Housing for a trailer jack's sliding leg; measure down from the underside of the plate that closes its top. The leg is 57.15 mm square with 5 mm corner radii. Its upper end lies 31 mm down when wound in and 412 mm down when wound out, and leg and housing must then still overlap by at least 85 mm. The foot's turned-up corners come to about 540 mm down when wound in. A 47 mm bearing sits directly under the plate.

A mounting bracket fits round a 63.5 mm square outside with 6 mm corner radii, from 129.5 to 244.5 mm down. The plate pulls upward with 35.6 kN, which the bracket takes 38 mm off centre, and the leg brings 94 N·m of torque. Grease enters 26 mm down through a drive-in nipple with a 3.28 mm shank. It lives outdoors; 30,000 a year.

Square tube stops the leg from turning without any key, and telescoping stock is already sized for sliding. With 63.5 mm outside and a 2.7 mm wall it leaves 58.1 mm inside: 0.95 mm of total play on the leg, enough for the coats without much rattle. The stock has its inside weld flash cut away, as a ridge would jam the leg.

The section is about 635 mm² of S355, so the 35.6 kN pull gives 56 MPa. The bracket's upper weld toes are too weak in that steel, with an estimated local peak of 375 MPa against 355, 6% over yield. Before it is made, the tube must be ordered in a grade with 420 MPa yield, such as S420MH, which leaves 11% in hand; a thicker wall would take the leg's play.

A length of 508 mm leaves 508 - 412 = 96 mm of overlap at full reach, and ends about 30 mm above the foot's corners when wound in. The tube is sawn, then drilled and reamed in one wall to 3.2 mm for the nipple, a press fit of 0.08 mm. It is powder coated after plate and bracket are welded on.

CAD program (CadQuery, mm):

```python
"""Outer tube. Its lower end lies at z = 0 and the top plate's underside at z = 508.

Heights named _Z are above the ground, with the leg wound in.
"""

import cadquery as cq

OUTER, OUTER_R, OUTER_L = 63.5, 6, 508
OUTER_WALL = 2.7  # housing and leg are telescoping stock, sized to 0.15 and with the seam's inside flash cut away
HOUSING_Z = 55
NIPPLE_Z = 537
NIPPLE_HOLE = 3.2


def square_tube(size, wall, radius, length):
    bore = (
        cq.Workplane("XY")
        .rect(size - 2 * wall, size - 2 * wall)
        .extrude(length)
        .edges("|Z")
        .fillet(radius - wall)
    )
    return cq.Workplane("XY").rect(size, size).extrude(length).edges("|Z").fillet(radius).cut(bore)


nipple_hole = (
    cq.Workplane("YZ", origin=(0, 0, NIPPLE_Z - HOUSING_Z))
    .circle(NIPPLE_HOLE / 2)
    .extrude(-OUTER)
)

result = square_tube(OUTER, OUTER_WALL, OUTER_R, OUTER_L).cut(nipple_hole)
```
